- First gear of a servo: it takes the motor's turning to the gear train.
- Datum: the motor's face, z toward the shaft's end.
- Shaft: 1.5 mm across, plain, ending at z 3.9. A boss 6 mm across stands to z 1.2 and doesn't turn.
- Driven wheel: brass, 31 teeth, module 0.3, 20 degrees, no profile shift, face from z 2.25 to 3.25; its axis is 6.11 mm away. The wheel should turn at least 3.4 times slower.
- Duty: 17,600 rpm running light, 13.1 mN m at stall, both directions, greased.
- It must never slip on the shaft.
- 20,000 a year.

A reduction of 3.4 from a 31-tooth wheel means nine teeth. At 20 degrees so few would be badly undercut, so the profile is shifted by 0.4. That also brings the pair to its 6.11 centres, where unshifted gears would run at 6.00. And it leaves 0.35 of metal between bore and tooth root, against 0.23 without it.

The tooth force is small, 13.1 / 1.35 = 9.7 N, so free-cutting brass will do. It is turned, bored and hobbed from bar.

The pinion is 2.4 long for a wheel face of 1.0. The rest is grip on the shaft, and room for error in height. It sits from z = 1.4 to 3.8, clear of the boss. The bore is 0.01 tight. To hold stall at a friction of 0.1 the fit needs about 16 MPa, and the interference gives several times that, yielding the brass slightly. A 0.15 chamfer at one end starts it on the shaft.

The model, in build123d:

```python
"""Motor pinion. Its z = 0 is the end toward the motor, 1.4 above the motor's face."""

import math
from build123d import *

LEAD_IN, SMALL_CHAMFER = 0.3, 0.15  # the small one, where a wall is too thin for the other
MOTOR_SHAFT_D = 1.5
STAGES = (
    (0.3, 20, (9, 0.4), (31, 0)),
    (0.3, 20, (18, 0), (32, 0)),
    (0.3, 25, (10, 0.2), (30, 0.1)),
    (0.3, 25, (12, 0.1), (32, 0.2)),
    (0.5, 20, (9, 0.4), (29, 0)),
)
BACKLASH = 0.01  # off each gear's teeth
MOTOR_PINION_L = 2.4
PRESS = 0.01  # interference of the pinion on the motor's shaft
ABOVE = (Align.CENTER, Align.CENTER, Align.MIN)


def toward(point, distance, angle):
    return point[0] + distance * math.cos(math.radians(angle)), point[1] + distance * math.sin(math.radians(angle))


def involute(angle):
    return math.tan(angle) - angle


def pinion_teeth(n):
    """Module, pressure angle, teeth and shift of the pinion on shaft n; the motor's shaft is 0."""
    module, angle, pinion, _ = STAGES[n]
    return module, angle, *pinion


def tip_d(module, angle, teeth, shift):
    return module * (teeth + 2 + 2 * shift)


def gear_outline(module, angle, teeth, shift):
    """Involute teeth, the first one on +x."""
    alpha, pitch_r = math.radians(angle), module * teeth / 2
    base_r, root_r, tip_r = pitch_r * math.cos(alpha), pitch_r - module * (1.25 - shift), tip_d(module, angle, teeth, shift) / 2
    thickness = module * (math.pi / 2 + 2 * shift * math.tan(alpha)) - BACKLASH
    half = lambda r: math.degrees(thickness / (2 * pitch_r) + involute(alpha) - involute(math.acos(min(base_r / r, 1))))
    start_r = max(base_r, root_r)
    flank = [toward((0, 0), r, half(r)) for r in (start_r + (tip_r - start_r) * (k / 4) ** 1.5 for k in range(5))]
    with BuildSketch() as tooth:
        with BuildLine():
            Line((0, 0), flank[0])
            Spline(*flank)
            RadiusArc(flank[-1], (tip_r, 0), tip_r)
            mirror(about=Plane.XZ)
        make_face()
    with BuildSketch() as gear:
        Circle(root_r)
        with PolarLocations(0, teeth):
            add(tooth.sketch)
    return gear.sketch


def lead_in(d, size=LEAD_IN, upward=False):
    """The cone that chamfers a hole's mouth at z = 0. The hole runs down from there, or else upward."""
    with BuildPart() as cone:
        Cone(d / 2 + size, d / 2, size, rotation=(0 if upward else 180, 0, 0), align=ABOVE)
    return cone.part


with BuildPart() as pinion:
    with BuildSketch():
        add(gear_outline(*pinion_teeth(0)))
        Circle((MOTOR_SHAFT_D - PRESS) / 2, mode=Mode.SUBTRACT)
    extrude(amount=MOTOR_PINION_L)
    add(lead_in(MOTOR_SHAFT_D - PRESS, SMALL_CHAMFER, upward=True), mode=Mode.SUBTRACT)

result = pinion.part
```
